Job: take the earth-fault current out of a sealed switchgear tank, 17.4 kA for 2 s, without a leak.

The datum is the outer face of the tank's front wall, with plus outward. The wall is 2.5 mm stainless steel with a 24 mm hole. Inside, a copper rail 30 × 8 mm has its front face at -27.5 and a 9 mm hole for an M8 bolt. Just before it, a steel plate from -27.5 to -22.5 has a 26 mm hole on the same axis; the current must not depend on that plate. Outside, the lug of a 120 mm² strap takes an M10 bolt. A drive plate beside the axis begins at +56.

The tank holds dry air at 0.02 MPa above atmosphere for life. We need 900 a year.

Copper ETP straight through the wall avoids any joint in the current path except the two bolted faces. The piece is turned from bar and silver-brazed into the wall.

The inner part is 23.9 mm in diameter. It fits the 24 mm hole, passes the steel plate with 1 mm to spare and ends at -27.5, where the rail is bolted directly to it. Outside, a 30 mm collar rests on the wall and stands out 30 mm, to give the lug a broad face.

Both threads are blind: M10, 20 mm deep, from outside and M8, 18 mm deep, from inside. With drill points, 9 mm of solid copper remains between them, so no thread can leak. Round the M8 thread 398 mm² of copper remain, thus 44 A/mm² in a fault.

The model, in build123d:

```python
"""Earth boss."""

from functools import cache
from build123d import *

def facing(way, *point):
    return Plane(point, z_dir=way).location


UP = (0, 0, 1)
DOWN = (0, 0, -1)
PITCH = {4: 0.7, 5: 0.8, 6: 1, 8: 1.25, 10: 1.5, 12: 1.5, 16: 2, 20: 1.5, 22: 1.5, 70: 2}
POINT = 0.3  # length of a drill's point, in diameters
TANK_Y = 210
POLE_PITCH = 150
PHASES_Y = (530 - POLE_PITCH, 530, 530 + POLE_PITCH)
EARTH_BOSS_OUT = 30
FRAME_L = 585
PHASES_Z = [TANK_Y - y for y in PHASES_Y]
FRAME_FRONT = PHASES_Z[1] + FRAME_L / 2


def outline(points):
    """A polygon; a third number rounds that corner."""
    corners = [p[:2] for p in points]
    if sum(a[0] * b[1] - a[1] * b[0] for a, b in zip(corners, corners[1:] + corners[:1])) < 0:
        corners.reverse()
    with BuildSketch() as sketch:
        Polygon(*corners, align=None)
        for u, v, r in (p for p in points if len(p) == 3):
            fillet(sketch.vertices().sort_by_distance((u, v, 0))[0], r)
    return sketch.sketch


def turn(points, at=Location(), mode=Mode.ADD):
    """Revolves a half section of (diameter, z) or (diameter, z, corner radius) about z."""
    section = Plane.XZ * outline([(d / 2, *rest) for d, *rest in points])
    revolve((at * section).faces(), Axis.Z.located(at), mode=mode)


def shaft(start, *steps, lead=0.5):
    """Revolves a stepped shaft from z = start through steps of (diameter, end), with both ends chamfered."""
    points, z = [], start
    for d, end in steps:
        points += [(d, z), (d, end)]
        z = end
    first, last = steps[0][0], steps[-1][0]
    turn([(0, start), (first - 2 * lead, start), (first, start + lead), *points[1:-1], (last, z - lead), (last - 2 * lead, z), (0, z)])


def tap_drill(d):
    return round(d - PITCH[d] + 0.01, 1)


def tap(d, depth, mouth, way):
    """A blind tapped hole from its mouth along a way: the thread, two pitches of core hole, and the drill's point."""
    core, floor = tap_drill(d), depth + 2 * PITCH[d]
    turn([(0, 0), (d, 0), (d, depth), (core, depth), (core, floor), (0, floor + POINT * core)], facing(way, *mouth), Mode.SUBTRACT)


@cache
def make_earth_boss():
    """Brazed through the front wall. It passes the end plate: the earth rail is bolted straight to its inner end, the earth strap to its outer end."""
    with BuildPart() as piece:
        shaft(FRAME_FRONT, (23.9, 0), (30, EARTH_BOSS_OUT))
        tap(10, 20, (0, 0, EARTH_BOSS_OUT), DOWN)
        tap(8, 18, (0, 0, FRAME_FRONT), UP)
    return piece.part


result = make_earth_boss()
```
